On the moving slide of a waterjet, a small control board needs a housing that keeps out spray and garnet. This piece is the housing's front and two sides. Top, bottom and back are one 3 mm folded tray, 240 wide, with 359 between its flanges and 95 from their front edges to its back; the two are joined for good.

From the middle of the front, the board's centre lies 35 left and 55 up. A hopper 124 across stands just 3 in front, its axis 105 to the right, so access must be to the left of it. A bolted lid with a foam seal, held by M5 screws, closes that access. Through it go the board, 100 x 80, and the four M5 screws that hold the housing's back to the slide: 75 left and 5 right of the middle, 115 below and 125 above it. Four leads enter from the right through a grommet for a slot of 27 x 120; they run 80 behind the front, at heights from 15 below its middle to 75 above. Twelve a year.

With the tray closing top, bottom and back, what remains is a U: 240 wide, 95 deep and 358.5 high, folded from 2 mm DC01 with two bends. It goes between the flanges and is welded there. At the gap's full 359 it would have no play for the scatter of the tray's bends, so it is 0.5 lower, and the weld closes the 0.25 at each end. Small 3 mm chamfers at the rear corners clear the tray's own bends.

The access window is 110 x 290 with 8 mm corners, centred 35 left of the middle. Its right edge is then 20 from the middle, while the hopper begins at 43, so a lid with a 20 mm sealing rim still comes straight out.

Six 6.4 holes round the window take self-clinching M5 nuts, as 2 mm sheet is too thin for a thread that is opened often. The leads' slot is in the right side, near the back, and begins 62 behind the front. The box is powder-coated after welding, with the nut holes masked.

The part in CadQuery (millimetres):

```python
"""Board case."""

import cadquery as cq

CLINCH_HOLE = 6.4  # for a self-clinching nut M5
SHEET = 2
CASE = (240, 365, 98)
CASE_WAY = ((62, 89), (-30, 90))
CASE_BACK = 3
CASE_PLAY = 0.25  # at each end, between the flanges of the back; the weld closes it
CASE_X = -35
CASE_WINDOW = (110, 290)
CASE_SCREWS = [(x, z) for x in (CASE_X - 65, CASE_X + 65) for z in (-145, 0, 145)]

half, high, deep = CASE[0] / 2, CASE[1] / 2 - CASE_BACK - CASE_PLAY, CASE[2] - CASE_BACK

inside = (
    cq.Workplane("XY", origin=(0, SHEET, 0))
    .box(2 * (half - SHEET), deep, 2 * high, centered=(True, False, True))
    .edges("|Z").edges("<Y").fillet(SHEET)
)
case = (
    cq.Workplane("XY")
    .box(2 * half, deep, 2 * high, centered=(True, False, True))
    .edges("|Z").edges("<Y").fillet(2 * SHEET)
    .cut(inside)
    .faces(">Y").edges("|X").chamfer(CASE_BACK)  # room for the bends of the back
)

window = (
    cq.Workplane("XZ")
    .center(CASE_X, 0)
    .rect(*CASE_WINDOW)
    .extrude(-SHEET)
    .edges("|Y").fillet(8)
)
screws = cq.Workplane("XZ").pushPoints(CASE_SCREWS).circle(CLINCH_HOLE / 2).extrude(-SHEET)

(y0, y1), (z0, z1) = CASE_WAY
cable_way = (
    cq.Workplane("YZ", origin=(half - SHEET, 0, 0))
    .center((y0 + y1) / 2, (z0 + z1) / 2)
    .rect(y1 - y0, z1 - z0)
    .extrude(SHEET)
    .edges("|X").fillet(10)
)

result = case.cut(window).cut(screws).cut(cable_way)
```
